A gearbox in the middle of a rail vehicle drives a chain sprocket at each side, and this shaft links the two. Measured inward from the outer face of its only bearing, a 6206 of 30 × 62 × 16 mm, a universal joint with a 20 mm bore, 30 mm deep, and a 6 mm keyway opens at 282 mm. Outward of the same face sits a sprocket 20 mm long with a 30 mm bore and an 8 mm keyway, held by a cap and an M8 screw; its chain runs 16.4 mm outward of that face. At 78 mm inward another shaft crosses, its underside 18 mm above this one's axis. Torque is 34 N m rated and 102 N m at peak, with a chain pull of up to 3 kN; 200 shafts are needed a year.

Most of this shaft carries torque and little bending. The chain pulls 24.4 mm outside the bearing's middle, which makes 3000 × 24.4 = 73 200 N mm there, or 28 MPa in the 30 mm seat, and this fades to nothing at the joint. So I start from 32 mm bright C45 bar and turn just its ends. The bar passes the crossing shaft with 2 mm to spare.

The inner end is a 20 mm stub, 30 mm long, with a 25 mm key. Peak shear there is 102 000 / 1566 = 65 MPa before the keyway's notch effect. The outer end has a ground seat of 30.01 mm for the bearing, then 29.98 mm for the sprocket, and an M8 thread for the cap's screw. The shaft stops 0.5 mm inside the sprocket's face, so the cap clamps the sprocket.

The step from 32 to 30 mm is only 1 mm high, too low for the bearing's rounded corner to rest on. The seat is therefore 2.5 mm longer than the bearing, to take a hardened support washer.

The sprocket leaves room for only a 16 mm key. Its straight flanks see 94 MPa at rated torque but 283 MPa at peak, which makes this the shaft's weak spot.

The part in FreeCAD (millimetres):

```python
"""Half shaft. z runs outward, and the bearing's outer face lies at z = 8."""

import FreeCAD as App
import Part
from FreeCAD import Vector

BEARING_6206 = (30, 62, 16)
RING_GRIP = 0.01
LEAD_IN = 0.5
SUPPORT_WASHER = (42, 2.5)
SHAFT_D = 30
STUB_D = 20
SLIP = 0.02
SEAT_U = 8
STUB_L = 30
KEYS = {19: (6, 6, 3.5, 2.8), 20: (6, 6, 3.5, 2.8), 30: (8, 7, 4, 3.3), 40: (12, 8, 5, 3.3)}  # DIN 6885: width, height, shaft and hub depth
SHORT_KEY = 16
STUB_KEY = 25
SIDE_X = 403
SIDE_T = 10
SPROCKET_L = 20
SHAFT_BAR_D = 32
CARDAN_CROSS = 46
GEARBOX_SIDE = 90
PITCH = {3: 0.5, 4: 0.7, 5: 0.8, 6: 1, 8: 1.25, 10: 1.5, 12: 1.75}
SIDE_FACE_X = SIDE_X + SIDE_T
FRONT_BEARING_U = SEAT_U - BEARING_6206[2]
HALF_SHAFT_U = SEAT_U + SPROCKET_L - 0.5
CROSS_SHOULDER_X = GEARBOX_SIDE / 2 + 1
JOINT_X = CROSS_SHOULDER_X + 1 + CARDAN_CROSS


def half_section(profile):
    """The section of a turned piece, from (diameter, z) points."""
    points = [Vector(d / 2, 0, z) for d, z in profile]
    return Part.Face(Part.makePolygon(points + points[:1]))


def shaft_profile(start, *steps, edge=LEAD_IN):
    """Steps of (diameter, end z) from start, with a lead-in on both ends."""
    points, z = [(0, start), (steps[0][0] - 2 * edge, start)], start + edge
    for d, end in steps:
        points, z = points + [(d, z), (d, end)], end
    return points[:-1] + [(d, z - edge), (d - 2 * edge, z), (0, z)]


def drill_depth(d, depth):
    return depth + 3 * PITCH[d]


def tapped_hole(d, depth):
    """A blind thread, into -z."""
    down = Vector(0, 0, -1)
    thread = Part.makeCylinder(d / 2, depth, Vector(0, 0, 0), down)
    drill = Part.makeCylinder((d - PITCH[d]) / 2, drill_depth(d, depth), Vector(0, 0, 0), down)
    return thread.fuse(drill).removeSplitter()


def key_seat(d, z, length):
    """The outline of a closed keyway on the +X side of a shaft, at its floor."""
    w, _, depth, _ = KEYS[d]
    x, r = d / 2 - depth, w / 2
    low, high = z - length / 2 + r, z + length / 2 - r
    a, b = Vector(x, -r, low), Vector(x, -r, high)
    c, e = Vector(x, r, high), Vector(x, r, low)
    return Part.Face(Part.Wire([
        Part.LineSegment(a, b).toShape(),
        Part.Arc(b, Vector(x, 0, high + r), c).toShape(),
        Part.LineSegment(c, e).toShape(),
        Part.Arc(e, Vector(x, 0, low - r), a).toShape(),
    ]))


SHORT_KEY_U = SEAT_U + SPROCKET_L / 2
HALF_SHAFT_BACK, WASHER_U = JOINT_X + CARDAN_CROSS + 1 - SIDE_FACE_X, FRONT_BEARING_U - SUPPORT_WASHER[1]
INNER_KEY_U = HALF_SHAFT_BACK - STUB_L / 2
THREAD_DEPTH = 18
SEAT_D = SHAFT_D + RING_GRIP
HALF_SHAFT = (
    shaft_profile(HALF_SHAFT_BACK - STUB_L, (STUB_D - SLIP, HALF_SHAFT_BACK), (SHAFT_BAR_D, WASHER_U), (SEAT_D, SEAT_U), (SHAFT_D - SLIP, HALF_SHAFT_U)),
    [(SHAFT_D, SHORT_KEY_U, SHORT_KEY), (STUB_D, INNER_KEY_U, STUB_KEY)],
    [HALF_SHAFT_U],
)


def shaft(profile, keyways, tapped):
    piece = half_section(profile).revolve(Vector(0, 0, 0), Vector(0, 0, 1), 360)
    for d, z, length in keyways:
        piece = piece.cut(key_seat(d, z, length).extrude(Vector(d / 2, 0, 0)))
    for z in tapped:
        hole = tapped_hole(8, THREAD_DEPTH)
        turn = App.Rotation(Vector(1, 0, 0), 180 if z == profile[0][1] else 0)
        hole.Placement = App.Placement(Vector(0, 0, z), turn)
        piece = piece.cut(hole)
    return piece


result = shaft(*HALF_SHAFT)
Part.show(result)
```
